The front half of the robot's base needs its outer shell: white, wipeable, and able to take a bump. Datum is the floor at the robot's centre.

- Frame tabs at 233.9 mm radius have M4 threads 84 degrees to each side of the front, 64 and 205 mm up.
- Frame plates behind: 222 mm radius at 41 to 46 mm, 231 at 130 to 136, 229 at 217 to 219.
- The rear half-shell, 237 mm outside and 3 mm thick, meets it on the cross line; its inner edges have rebates 1.5 deep and 3 long.
- A 1 mm grille, 50 high, its corners rounded 24 mm, spans 62 degrees to each side, centred 139 up, flush.
- Two speakers: 44 mm to each side, 139 up.
- A 3 mm safety ribbon, 20 wide, wraps the foot; its lead enters at 40 across, 50 up.

Stay between 30 and 230 mm high: a lidar looks out above. 1,000 a year.

The shell follows the rear half: 237 mm radius, 3 mm wall, from 38 to 228 mm high, in white moulded ABS. The mould opens straight forward. That frees the curled foot, the sound windows and the ribbon's lead hole without slides. Only the screw holes at 84 degrees lie across that direction, so they are drilled afterwards, 5 mm wide for M4 because plastic grows in the warm.

A bump should not be left to a 3 mm wall. Eight upright ribs inside end 0.3 mm short of the frame's plates, so the shell gives a little and then the frame takes the push.

The grille lies flush in a recess 1 mm deep. The recess takes the grille's outline with 0.5 mm to spare all round: corners of 24.5 mm, measured along the curved skin. Corners of 8 mm, seen from the front, would leave an open pocket up to 6.6 mm wide and 1 mm deep at each, where a cloth catches and dirt stays. Behind the grille are four windows, 54 × 38 mm: two for the speakers and two more for sound and air. Tongues 1.4 mm thick and 3 mm long enter the rear half's rebates and keep the seam in line. The foot is rounded 13 mm, so the ribbon bends round it.

The part in FreeCAD (millimetres):

```python
"""Front skirt."""

import math

import FreeCAD as App
import Part
from FreeCAD import Vector

WALL, DRAFT, SEAM = 3, 1, 0.3                               # mouldings
BASE_R, SKIRT_Z0, SKIRT_Z1, SKIRT_ROUND, SKIRT_CURL = 237, 38, 228, 13, 70
SKIRT_LAND = 0.5                                            # the flat on its top edge
EDGE_LEAD_AT = (40, 50)
EDGE_LEAD_HOLE = 6
SKIRT_SCREW_ANGLE, SKIRT_SCREW_Z = 84, (64, 205)
RIB_T, RIB_DRAFT, SKIRT_RIB_X, SKIRT_LAP = 1.6, 0.6, (12, 77, 165, 190), (1.4, 3)       # the ribs pass a knock on to the frame's plates
GRILLE_Z, GRILLE_H, GRILLE_HALF_ANGLE, GRILLE_T = 139, 50, 62, 1
GRILLE_ROUND, GRILLE_PLAY = 24, 0.5                         # the grille's corners, and the gap all round it
SOUND_X, SOUND_WINDOW, SPRUE_HOLE = (-110, -44, 44, 110), (54, 38), 8
LOOSE_HOLE = 5
FRONT_CASTOR_D = 75
CASTOR_HEAD = 55
BRIDGE_Z = FRONT_CASTOR_D + CASTOR_HEAD
THICK = 5
THIN = 2
PLATE_R = 222
PLATE_Z = 41
BRIDGE_R = 231
BRIDGE_T = 6
PLATE_TOP, BRIDGE_TOP = PLATE_Z + THICK, BRIDGE_Z + BRIDGE_T
SPACER_L = 26
UPPER_Z = 245
LID_R, LID_Z = 229, UPPER_Z - SPACER_L - THIN
SIDES = (-1, 1)


def sin(degrees):
    return math.sin(math.radians(degrees))


def cos(degrees):
    return math.cos(math.radians(degrees))


def polar(r, degrees, about=(0, 0)):
    return about[0] + r * cos(degrees), about[1] + r * sin(degrees)


def radial_hole(d, angle, z):
    """A drill through the skin, so many degrees from the front."""
    outward = Vector(sin(angle), -cos(angle), 0)
    return Part.makeCylinder(d / 2, 2 * WALL + 1, outward * (BASE_R + 1) + Vector(0, 0, z), outward * -1)


def tapered_bar(x, z, width, height, y, length, taper):
    """A bar centred on (x, z), from y towards the back, narrowing on all sides."""
    wires = []
    for along in (0, length):
        inset = along * math.tan(math.radians(taper))
        w, h = width / 2 - inset, height / 2 - inset
        corners = [Vector(x + i * w, y + along, z + j * h) for i, j in ((-1, -1), (1, -1), (1, 1), (-1, 1))]
        wires.append(Part.makePolygon(corners + corners[:1]))
    return Part.makeLoft(wires, True, True)


def turned(*profile):
    """A solid of revolution about z from its (radius, z) corners."""
    points = [Vector(r, 0, z) for r, z in profile]
    face = Part.Face(Part.makePolygon(points + points[:1]))
    return face.revolve(Vector(0, 0, 0), Vector(0, 0, 1), 360)


CURL_CENTRE = (BASE_R - SKIRT_ROUND, SKIRT_Z0 + SKIRT_ROUND * sin(SKIRT_CURL))


def skirt_body(inset=0):
    """The front half of the skirt as a solid; with inset, the room inside it."""
    r, z0, z1, centre = BASE_R - inset, SKIRT_Z0, SKIRT_Z1, CURL_CENTRE
    foot, middle, top = [Vector(x, 0, z) for x, z in
                         (polar(SKIRT_ROUND - inset, a, centre) for a in (-SKIRT_CURL, -SKIRT_CURL / 2, 0))]
    if inset:
        corners = [(r, z1 + 5), (0, z1 + 5), (0, z0 - 5), (foot.x, z0 - 5)]
    else:
        corners = [(r, z1 - 1.5), (r - WALL + SKIRT_LAND, z1), (0, z1), (0, z0)]
    outline = Part.makePolygon([top] + [Vector(x, 0, z) for x, z in corners] + [foot])
    face = Part.Face(Part.Wire([Part.Arc(foot, middle, top).toShape()] + outline.Edges))
    half = face.revolve(Vector(0, 0, 0), Vector(0, 0, -1), 180)
    gap = SEAM / 2 - inset / 30
    return half.cut(Part.makeBox(2 * BASE_R + 20, 10, SKIRT_Z1 + 20, Vector(-BASE_R - 10, -gap, 0)))


def grille_outline(depth):
    """The outline of the grille and its gap, seen from the axis on an upright plane at that depth."""
    half = math.radians(GRILLE_HALF_ANGLE) * BASE_R + GRILLE_PLAY
    r = GRILLE_ROUND + GRILLE_PLAY
    dx, dz = half - r, GRILLE_H / 2 + GRILLE_PLAY - r
    corners = []
    for start, i, j in ((0, 1, 1), (90, -1, 1), (180, -1, -1), (270, 1, -1)):
        flat = [polar(r, start + 90 * k / 12, (i * dx, GRILLE_Z + j * dz)) for k in range(13)]
        corners.append([Vector(depth * math.tan(s / BASE_R), -depth, z) for s, z in flat])
    edges = []
    for n, points in enumerate(corners):
        curve = Part.BSplineCurve()
        curve.interpolate(Points=points, Parameters=[float(k) for k in range(13)])
        edges.append(curve.toShape())
        edges.append(Part.LineSegment(points[-1], corners[(n + 1) % 4][0]).toShape())
    return Part.Wire(edges)


def grille_recess():
    """The grille's outline and the gap round it, measured along the skin; it reaches as far outside the skin as inside"""
    r, t = BASE_R - GRILLE_T, 2 * GRILLE_T
    height = GRILLE_H + 2 * GRILLE_PLAY + 2
    base = Vector(0, 0, GRILLE_Z - height / 2)
    ring = Part.makeCylinder(r + t, height, base).cut(Part.makeCylinder(r, height, base))
    return ring.common(Part.makeLoft([grille_outline(r / 3), grille_outline(r + 2 * t)], True, True))


def skirt_holes():
    return [radial_hole(LOOSE_HOLE, side * SKIRT_SCREW_ANGLE, z) for side in SIDES for z in SKIRT_SCREW_Z]


def skirt_room(rib_x):
    """The inside less its upright ribs, which end a seam's width off bottom plate, bridges and base lid"""
    lid, bridge, plate = LID_R + SEAM, BRIDGE_R + SEAM, PLATE_R + SEAM
    frame = turned((0, 0), (plate, 0), (plate, PLATE_TOP + 2), (lid, PLATE_TOP + 16), (lid, BRIDGE_Z - 6), (bridge, BRIDGE_Z - 2), (bridge, BRIDGE_TOP + 2),
                   (lid, BRIDGE_TOP + 6), (lid, SKIRT_Z1), (0, SKIRT_Z1))
    height = LID_Z + 8 - PLATE_Z
    ribs = []
    for x in rib_x:
        y = -math.sqrt((BASE_R - WALL) ** 2 - x ** 2) - 2
        for side in SIDES:
            rib = tapered_bar(side * x, PLATE_Z - 1 + height / 2, RIB_T, height, y, 24, RIB_DRAFT)
            ribs.append(rib.cut(frame))
    return skirt_body(WALL).cut(ribs)


def skirt_lap():
    """The front half's two tongues"""
    thick, deep = SKIRT_LAP
    return [tapered_bar(side * (BASE_R - WALL + thick / 2), (SKIRT_Z0 + SKIRT_Z1) / 2 + 4,
                        thick, SKIRT_Z1 - SKIRT_Z0 - 20, -SEAM / 2, deep, DRAFT) for side in SIDES]


def front_skirt_moulding():
    skirt = skirt_body().cut([skirt_room(SKIRT_RIB_X), grille_recess()])
    skirt = skirt.fuse(skirt_lap()).removeSplitter()
    width, height = SOUND_WINDOW
    reach = BASE_R + 5
    openings = []
    for x in SOUND_X:      # sound and air ways behind the grille
        window = Part.makeBox(width, reach, height, Vector(x - width / 2, -reach, GRILLE_Z - height / 2))
        openings.append(window.makeFillet(8, [e for e in window.Edges if abs(e.Length - reach) < 1e-6]))
    x, z = EDGE_LEAD_AT
    openings.append(Part.makeCylinder(EDGE_LEAD_HOLE / 2, reach, Vector(x, 0, z), Vector(0, -1, 0)))
    return skirt.cut(openings)


result = front_skirt_moulding().cut(skirt_holes() + [radial_hole(SPRUE_HOLE, 0, GRILLE_Z)])
Part.show(result)
```
